A marshal must be able to hit an emergency stop button at the back of a small rover. This part holds the button on the frame.

1. The frame offers the rear face of a level aluminium tube, 20 mm high. Welding to it is allowed.
2. The button's axis points straight back, 28 mm below the tube's lower edge.
3. The button has a 22 mm threaded neck for a standard 22.3 mm panel hole. Its collar is 29.5 mm across, and its plastic nut is 26 mm across flats.
4. Nothing may stand above the tube's top face, where a lid lies.
5. A blow of 200 N on the button must not bend the part.
6. Two a year, used outdoors and touched by bare hands.

A flat plate is enough: it laps the tube's rear face and hangs down behind it. I cut it by laser from 3 mm 6061-T6, which welds to the frame.

The blow acts 28 mm below the tube's edge: 200 × 28 = 5600 N mm. Across the full 60 mm width the section modulus is 60 × 3² / 6 = 90 mm³, so the stress is 62 MPa. That is acceptable even beside the weld.

The plate reaches 43 mm above the button's axis. It laps the tube by 15 mm and stops 5 mm short of its top, which leaves a step for the upper seam. Below the axis it ends at 26 mm, well outside collar and nut. The corners have a 4 mm radius, and tumbling takes off the sharp edges.

CAD program (CadQuery, mm):

```python
"""Stop panel. The origin is the button's axis, on the face that lies against the tube; y points up and z to the rear.
FRAME_TOP (the tube's top face) and the second number of STOP_AT (the button's axis) are heights above the ground."""

import cadquery as cq

FRAME_TOP = 416
PLATE_T = 3
STOP_AT = (70, 368)

top = FRAME_TOP - STOP_AT[1] - 5
panel = (
    cq.Workplane("XY")
    .polyline([(-30, -26), (30, -26), (30, top), (-30, top)])
    .close()
    .extrude(PLATE_T)
    .edges("|Z")
    .fillet(4)
    .faces(">Z")
    .workplane(origin=(0, 0, PLATE_T))
    .hole(22.3)  # IEC 60947-5-1 panel hole
)

result = panel
```
